Close the back of a small robot motor, carry its rear bearing and give its brake a seat. Zero is the step in the motor housing that this part rests on, positive toward the brake.

The housing's rim is 51 mm inside and 8 mm high. It has four countersunk holes for M3 × 8 screws at 45°, 3.5 mm up. The bearing is 26 mm outside and 5 mm wide, from −1 to +4. Behind it goes a wave washer, 25.6 mm across, which gives 27 N when 1 mm high.

The brake sits at +7 on a pilot 21.97 mm across and 1.5 mm long, with four M2.5 screws on a 43 mm circle at 0° and every 90°, reaching in 6 mm. Its turning hub, 18.6 mm across, starts at +5. It holds 0.3 N m. The windings end at −1, with a 32 mm opening. Make 3,000 a year.

Bearing and brake must share one axis, so I turn both seats in one piece of 6061, then drill it.

The plate is 7 mm thick, so the brake lands at +7. That also leaves 2 mm of metal on either side of the radial M3 threads in its edge. Those threads stand at 45°, between the brake's M2.5 threads, so the two sets never meet. The outside is 50.93 mm, a sliding fit in the rim.

The bearing bore is 26 mm and 6 mm deep: 5 mm for the bearing and 1 mm for the washer, which fixes the 27 N of preload. A 30 mm collar runs on to −1, so the whole width of the bearing is held. It would fit inside the 32 mm opening of the windings.

Behind the washer a 2 mm floor is left, with a 22 mm bore. This centres the brake and lets its turning hub through.

CAD program (CadQuery, mm):

```python
"""Small rear plate, drawn at its height in the joint: the brief's zero is at z = 52.5, and +z points toward the brake."""

import cadquery as cq

FREE_PLAY = 0.07  # off the diameter of the plate, so that it slides into the housing's rim
LEAD_IN = 0.5
EDGE = 0.3
PITCH = {3: 0.5}
GEAR_Z = 4.5
MOTOR_FLOOR = 2.5
PLATE_T, PLATE_FLOOR, SPRING_GAP = 7, 2, 1  # rear plate
PLATE_SCREWS = 4
BRAKE_SCREWS = 4

spline_t = 7
race_t = 13  # crossed roller bearing
hat_t = 2.5  # its flange
stator_d = 50
stack = 14
end_turns = 3.5
bearing_d, bearing_w = 26, 5
brake_pcd = 43

plate_d = stator_d + 1
brake_pilot_d = bearing_d - 4
# the stack, from the output to the cap
race_z = GEAR_Z + spline_t
hat_z = race_z + race_t
motor_z = hat_z + hat_t
floor_z = motor_z + MOTOR_FLOOR
stack_z = floor_z + 1 + end_turns
stack_top = stack_z + stack
plate_z = stack_top + end_turns + 1
brake_z = plate_z + PLATE_T
spring_z = brake_z - PLATE_FLOOR - SPRING_GAP
rear_bearing_z = spring_z - bearing_w
hub_z = spring_z + SPRING_GAP


def tap(place, d, depth):
    """Blind threads; the tap drill runs on for two pitches."""
    thread = place.circle(d / 2).extrude(-depth)
    tap_drill = place.circle((d - PITCH[d]) / 2).extrude(-(depth + 2 * PITCH[d]))
    return thread.union(tap_drill)


d, hub_d = plate_d - FREE_PLAY, bearing_d + 4

part = (
    cq.Workplane("XZ")
    .polyline([
        (bearing_d / 2, rear_bearing_z + LEAD_IN),
        (bearing_d / 2 + LEAD_IN, rear_bearing_z),
        (hub_d / 2 - EDGE, rear_bearing_z),
        (hub_d / 2, rear_bearing_z + EDGE),
        (hub_d / 2, plate_z),
        (d / 2 - EDGE, plate_z),
        (d / 2, plate_z + EDGE),
        (d / 2, brake_z - EDGE),
        (d / 2 - EDGE, brake_z),
        (brake_pilot_d / 2 + EDGE, brake_z),
        (brake_pilot_d / 2, brake_z - EDGE),
        (brake_pilot_d / 2, hub_z),
        (bearing_d / 2, hub_z),
    ])
    .close()
    .revolve(360, (0, 0), (0, 1))
)

brake_holes = (
    cq.Workplane("XY", origin=(0, 0, brake_z))
    .polarArray(brake_pcd / 2, 0, 360, BRAKE_SCREWS)
    .circle(2.5 / 2)
    .extrude(-PLATE_T)
)
part = part.cut(brake_holes)

plate_screw = tap(cq.Workplane("YZ", origin=(plate_d / 2, 0, plate_z + PLATE_T / 2)), 3, 6.5)
for k in range(PLATE_SCREWS):
    part = part.cut(plate_screw.rotate((0, 0, 0), (0, 0, 1), 45 + k * 360 / PLATE_SCREWS))

result = part
```
